- Four of these sit end to end on a servo motor's shaft and carry its magnets; 6,000 are needed a year.
- Shaft seat: 32.05 mm. Each core is 30 mm long and passes a quarter of the peak torque, 11.3 N m, to the shaft.
- Magnets: six per core, evenly spaced, glued. Each is 30 wide and 29.8 long with a flat base 31 mm from the axis and a top that lies on a 74 mm circle.
- Each core must sit 5° further round than the one before, within 0.2°, and all four must be the same part.
- The core turns with the field and sees it almost steady.
- Speed 3000 rpm; nothing may stand above the magnets.

A steady field makes hardly any eddy currents, so the core needn't be laminated. A constant section 30 mm long suits pressing and sintering in one stroke. Afterwards the bore and end faces are machined, because they set the fit and the stack's length, and the dowel holes are drilled.

The outside has six flats, 62 mm across. Between them nibs rise to a 71.6 mm circle, below the magnets' tops, and locate each magnet with 0.2 mm of play.

The 32 mm bore presses on with 0.05 mm. Counting only the metal inside the six 6 mm holes, with a stiffness of 140 GPa and 0.12 friction, the fit holds over 200 N m against 11.3.

For the 5° step a blind hole in the back holds a 4 mm dowel at radius 28, and a 4.1 mm hole in the front lies 5° round from it. The play is worth ±0.1°. Both holes lie close to the corner between two flats, where the rim is thickest.

The part in OpenSCAD (millimetres):

```openscad
// Rotor core.

$fn = 96;

EDGE = 0.5;  // lead-in chamfers
DRILL_POINT = 140;
DOWEL_L = 12;
DOWEL_DEPTH = 8;
DOWEL_SEAT = 3.98;
DOWEL_HOLE = 4.1;
STACK_L = 120;
SLOTS = 18;
SLOT_ANGLE = 360 / SLOTS;
POLES = 6;
ROWS = 4;  // each row sits on a solid core, which sees a steady field
ROW_L = STACK_L / ROWS;
SKEW = SLOT_ANGLE / ROWS;
CORE_FLATS = 62;
CORE_D = 71.6;
CORE_BORE = 32;
CORE_HOLE_D = 6;
CORE_HOLE_CIRCLE = 48;
NIB_R = 0.5;
CORE_DOWEL_R = 28;
CORE_DOWEL_ANGLE = 90;  // a dowel in each core's back sets the skew of the next
MAGNET_W = 30;
MAGNET_PLAY = 0.2;
eps = 0.01;

function polar(radius, angle) = [radius * cos(angle), radius * sin(angle)];

CORE_DOWEL_AT = polar(CORE_DOWEL_R, CORE_DOWEL_ANGLE);
CORE_DOWEL_HOLE_AT = polar(CORE_DOWEL_R, CORE_DOWEL_ANGLE - SKEW);

// The room of a blind plain hole, down from z = 0, with the drill's point.
module drilled_hole(diameter, depth) {
    point = diameter / 2 / tan(DRILL_POINT / 2);
    rotate_extrude()
        polygon([[0, eps], [diameter / 2, eps], [diameter / 2, -depth], [0, -depth - point]]);
}

// Six flats for the magnets, with a nib between each two.
module core_outline() {
    width = MAGNET_W + MAGNET_PLAY;
    offset(r = NIB_R) offset(delta = -NIB_R)
        difference() {
            circle(d = CORE_D, $fn = 192);
            for (i = [0 : POLES - 1])
                rotate(i * 360 / POLES)
                    translate([CORE_FLATS / 2, -width / 2])
                        square([10, width]);
        }
}

// The through bore, with a chamfer at both ends.
module bore() {
    r = CORE_BORE / 2;
    rotate_extrude($fn = 192)
        polygon([
            [0, -eps], [r + EDGE + eps, -eps], [r, EDGE],
            [r, ROW_L - EDGE], [r + EDGE + eps, ROW_L + eps], [0, ROW_L + eps]
        ]);
}

module core() {
    difference() {
        linear_extrude(ROW_L) core_outline();
        bore();
        for (i = [0 : POLES - 1])
            rotate(i * 360 / POLES)
                translate([CORE_HOLE_CIRCLE / 2, 0, -eps])
                    cylinder(d = CORE_HOLE_D, h = ROW_L + 2 * eps);
        translate([CORE_DOWEL_AT.x, CORE_DOWEL_AT.y, ROW_L])
            drilled_hole(DOWEL_SEAT, DOWEL_DEPTH);
        translate(CORE_DOWEL_HOLE_AT)
            rotate([180, 0, 0])
                drilled_hole(DOWEL_HOLE, DOWEL_L - DOWEL_DEPTH + 1);
    }
}

core();
```
